A rigid decorative shell stands round the outer side of a bent leg. At two places beside the knee it should rest softly on a taut fabric band instead of on the leg. Design the cushion for both places.

- The bands are 55 mm wide. Their outer surface has a radius of about 73.5 mm above the knee and 59.5 mm at the calf.
- One design must serve both places.
- The shell's wall is more than 20 mm from the band at the middle of each place. Its maker will form a raised seat to suit the cushion's back.
- In wear the cushion only just touches the band. It must stay on the shell when the shell is pulled away.
- Worn indoors against fabric, with some sweat.
- Four are needed a year.

Two bands of different curvature have to share one cushion, so I choose a face radius of 66 mm, about midway between 59.5 and 73.5. Over a face 44 mm long the mismatch at the ends is about 0.4 mm either way, which soft foam takes up.

The pad is 6 mm self-adhesive EVA foam, cut with a knife; four a year justify no die. It is cut flat and takes its curve from the seat that it is stuck to. With a face of 66 mm radius, that seat needs a radius of 72 mm. The pad measures 44 mm round the leg on its face and 48 mm on its back.

Its width along the leg is 26 mm, under half that of the 55 mm band, so it can sit some way off the band's middle and still bear on webbing only. The adhesive is on the shell side, so the pad leaves with the shell and never sticks to the band.

The model, in OpenSCAD:

```openscad
// Wing pad.

$fn = 360;

PAD = 6;
WING_PAD = [26, 44];
WING_PAD_R = 66;

// Points of an arc about the origin, from one angle to another.
function arc(r, from, to) =
    let (steps = ceil($fn * abs(to - from) / 360))
    [for (i = [0:steps]) let (a = from + (to - from) * i / steps) r * [cos(a), sin(a)]];

// A wing pad's outline, between two distances from the band.
module curved(near, far) {
    turn = WING_PAD[1] / WING_PAD_R * 180 / PI;
    translate([0, WING_PAD_R])
        polygon(concat(
            arc(WING_PAD_R + far, -90 - turn / 2, -90 + turn / 2),
            arc(WING_PAD_R + near, -90 + turn / 2, -90 - turn / 2)
        ));
}

linear_extrude(height = WING_PAD[0], center = true)
    curved(0, PAD);
```
